One half (+x) of the casing round the camera's L-shaped arm. Datum: pan axis, table, seam plane x = 0; the arm rises at +y. 100,000 a year.

- Turntable: rim of radius 20 at z = 45, with a groove of radii 15 to 16.7 down to 43.4 that can hold the halves together. Inside the groove its hub, of radius 15, rises to the core's underside at 47.5.
- Inside: metal core, half-width 17.7, underside at 47.5; tilt drive, out to x = 17.5; wires, back to y = 60.5. The core has a 3 mm ear on the seam at the lower screw.
- Towards the head, at z = 114, the drive's tube (radius 11.5) comes out. A collar of radius 15.5 and its stops need room up to 3 mm above the axis.
- Head: 65 mm across, centred on y = 0, front rim 45 mm from the tilt axis, tilting 37° up to 101° down.
- Other half: rebate 1.5 mm deep in the wall's inner half; 2.5 mm screw holes at (y, z) = (51.5, 56) and (58.6, 129.6).

The core carries the loads.

As the core carries the load, this is a cover: black PC-ABS, moulded, with 2 mm walls. It parts on the seam and has 1° of draft toward the side, so all bosses lie along the mould's pull.

The neck and the rounded top have a radius of 20 mm, which matches the turntable and leaves 18 mm inside for core and drive. The face toward the head, with a panel raised by 0.5 mm, stands at y = 34, 1.5 mm from the head. The inner bend has a radius of 18 mm and clears the head's front rim by about 0.8 mm when the camera looks down.

A tongue 1.3 mm high carries the inner half of the wall into the other shell's rebate. Two bosses take the screws, and the lower one clamps the core's ear between the halves. Half a collar, 1.5 mm long and 16.7 mm in radius, drops into the turntable's groove, which keeps the neck closed without a third screw.

CAD program (FreeCAD, mm):

```python
"""Front arm shell."""

import math
import FreeCAD as App
import Part
from FreeCAD import Vector

DRAFT = 1
RIB_DRAFT = 0.6
PILOT, BOSS = 1.75, 5  # for 2.2 tapping screws
ARM_R, ARM_WALL, ARM_IN, ARM_OUT = 20, 2, 34.5, 63
NECK_Z, NECK_TOP, TILT_Z = 45, 57, 114
CROOK_R, HEEL_R = 18, 20  # the crook clears the bezel when the head looks down
PANEL_R, PANEL_Y, PANEL_H = 18.6, 28, 0.5
HEEL_SCREW, TOP_SCREW, EAR_T = (51.5, 56), (58.6, 129.6), 3  # (y, z); the heel screw clamps the core's ear between the shells
TONGUE, HUB_R, FERRULE_R, FERRULE_H = 1.3, 15, 16.7, 1.5
CORE_Y = 37
CORE_T = 4
CORE_DRAFT = 3
COLLAR_R = 15.5
TUBE_R = 11.5
MOUNT_Y = CORE_Y + CORE_T


def slot(start, end, radius, along):
    """A slot with its round ends centred on start and end, extruded by a vector."""
    tip = (end - start).normalize() * radius
    side = tip.cross(Vector(along).normalize())
    outline = [
        Part.LineSegment(start + side, end + side),
        Part.Arc(end + side, end + tip, end - side),
        Part.LineSegment(end - side, start - side),
        Part.Arc(start - side, start - tip, start + side),
    ]
    return Part.Face(Part.Wire([edge.toShape() for edge in outline])).extrude(along)


def nearest_edge(shape, point):
    """The edge whose centre is nearest to the point."""
    return min(shape.Edges, key=lambda edge: edge.CenterOfMass.distanceToPoint(point))


def arm_side(inset):
    """The arm's L-shaped side view, drafted toward +x."""
    views = []
    diagonal = math.sqrt(0.5)
    for x in (0, ARM_R + 1):
        draft = x * math.tan(math.radians(DRAFT))
        skin = inset + draft
        back, top, inner, neck, low = ARM_OUT - skin, TILT_Z + 30 - draft, ARM_IN + skin, NECK_TOP - skin, NECK_Z + skin
        front, crook, heel = -30 + draft, CROOK_R + skin, HEEL_R - skin
        p = [
            Vector(x, y, z)
            for y, z in (
                (front, low),
                (back - heel, low),
                (back - heel + heel * diagonal, low + heel - heel * diagonal),
                (back, low + heel),
                (back, top),
                (inner, top),
                (inner, neck + crook),
                (inner - crook + crook * diagonal, neck + crook - crook * diagonal),
                (inner - crook, neck),
                (front, neck),
            )
        ]
        view = [
            Part.LineSegment(p[0], p[1]),
            Part.Arc(p[1], p[2], p[3]),
            Part.LineSegment(p[3], p[4]),
            Part.LineSegment(p[4], p[5]),
            Part.LineSegment(p[5], p[6]),
            Part.Arc(p[6], p[7], p[8]),
            Part.LineSegment(p[8], p[9]),
            Part.LineSegment(p[9], p[0]),
        ]
        views.append(Part.Wire([edge.toShape() for edge in view]))
    return Part.makeLoft(views, True, True)


def arm_form(inset):
    """The +x half of the arm's outside, or with inset a skin parallel to it."""
    radius = ARM_R - inset
    round_neck = slot(Vector(0, 0, 0), Vector(0, 100, 0), radius, Vector(0, 0, 2 * TILT_Z))
    round_top = slot(
        Vector(0, -TILT_Z, 0), Vector(0, -TILT_Z, TILT_Z), radius, Vector(0, 2 * TILT_Z, 0)
    )
    form = arm_side(inset).common(round_neck).common(round_top)
    if not inset:
        for y, z, round_off in ((8, NECK_TOP, 0.8), (21.5, NECK_Z, 2.5)):
            form = form.makeFillet(round_off, [nearest_edge(form, Vector(ARM_R, y, z))])
        # the neck meets the turntable with a sharp edge
        disc = Part.makeCylinder(radius, 2 * NECK_Z + 10, Vector(0, 0, -NECK_Z - 5))
        form = form.fuse(disc.common(arm_side(0))).removeSplitter()
    return form


def arm_openings():
    """Seats on the turntable and on the tilt drive's tube, with room for the tilt's stops"""
    hub = Part.makeCylinder(
        HUB_R + 0.05, FERRULE_H + ARM_WALL + 2, Vector(0, 0, NECK_Z - FERRULE_H - 1)
    )
    drive = Vector(0, MOUNT_Y - CORE_T + 1, TILT_Z)
    collar_r = COLLAR_R + 0.5
    half = math.sqrt(collar_r**2 - 3**2)
    left, right = drive + Vector(-half, 0, 3), drive + Vector(half, 0, 3)
    outline = Part.Wire([
        Part.Arc(left, drive + Vector(0, 0, -collar_r), right).toShape(),
        Part.LineSegment(right, left).toShape(),
    ])
    collar = Part.Face(outline).extrude(Vector(0, -6, 0))
    tube = Part.makeCylinder(TUBE_R, 6, drive, Vector(0, -1, 0))
    return hub.fuse(collar.fuse(tube).removeSplitter())


def seam_lap():
    """The inner half of the wall, carried over the seam: the front shell's tongue"""
    outer, inner = (
        min(arm_form(inset).Faces, key=lambda face: face.CenterOfMass.x).extrude(Vector(-TONGUE, 0, 0))
        for inset in (ARM_WALL / 2, ARM_WALL)
    )
    around_screw = Part.makeCylinder(5, ARM_R, Vector(-ARM_R / 2, *TOP_SCREW), Vector(1, 0, 0))
    return outer.cut(inner).cut(around_screw).cut(arm_openings())


def core_ear():
    """The rib on the back of the core that the shells are clamped to"""
    reach = HEEL_SCREW[0] - MOUNT_Y
    slope = math.tan(math.radians(CORE_DRAFT / 2))
    length = reach + 4.2
    x, z = EAR_T / 2 + reach * slope, 11 / 2
    x2, z2 = x - length * slope, z - length * slope
    ear = Part.makeWedge(-x, 0, -z, -z2, -x2, x, length, z, z2, x2)
    ear.translate(Vector(0, MOUNT_Y, HEEL_SCREW[1]))
    return ear


def arm_shell(boss_d):
    panel = slot(
        Vector(0, PANEL_Y, NECK_TOP),
        Vector(0, PANEL_Y, TILT_Z),
        PANEL_R,
        Vector(0, ARM_IN + 1 - PANEL_Y, 0),
    ).common(arm_side(-PANEL_H))
    rim = nearest_edge(panel, Vector(PANEL_R, ARM_IN - PANEL_H, TILT_Z - 19.5))
    panel = (
        panel.makeChamfer(PANEL_H + 0.1, [rim])
        .cut(arm_side(1))
        .cut(Part.makeBox(100, 100, NECK_TOP, Vector(-50, -50, 0)))
    )
    # the turntable grips it and so holds the neck shut
    ferrule = Part.makeCylinder(FERRULE_R, NECK_Z + 1).common(arm_side(-FERRULE_H))
    boss_end = boss_d / 2 + ARM_R * math.tan(math.radians(RIB_DRAFT))
    bosses = Part.makeCompound([
        Part.makeCone(boss_d / 2, boss_end, ARM_R, Vector(0, *at), Vector(1, 0, 0))
        for at in (HEEL_SCREW, TOP_SCREW)
    ])
    bosses = bosses.common(arm_form(ARM_WALL * 0.6)).cut(core_ear())
    return (
        arm_form(0)
        .fuse(panel)
        .fuse(ferrule)
        .cut(arm_form(ARM_WALL))
        .cut(arm_openings())
        .fuse(bosses)
    )


shell = arm_shell(BOSS).fuse(seam_lap())
for at, depth in ((HEEL_SCREW, 17.5), (TOP_SCREW, 8.2)):
    pilot_r = PILOT / 2 + 0.03
    pilot_end = pilot_r - depth * math.tan(math.radians(RIB_DRAFT))
    shell = shell.cut(Part.makeCone(pilot_r, pilot_end, depth, Vector(0, *at), Vector(1, 0, 0)))

result = shell.removeSplitter()
Part.show(result)
```
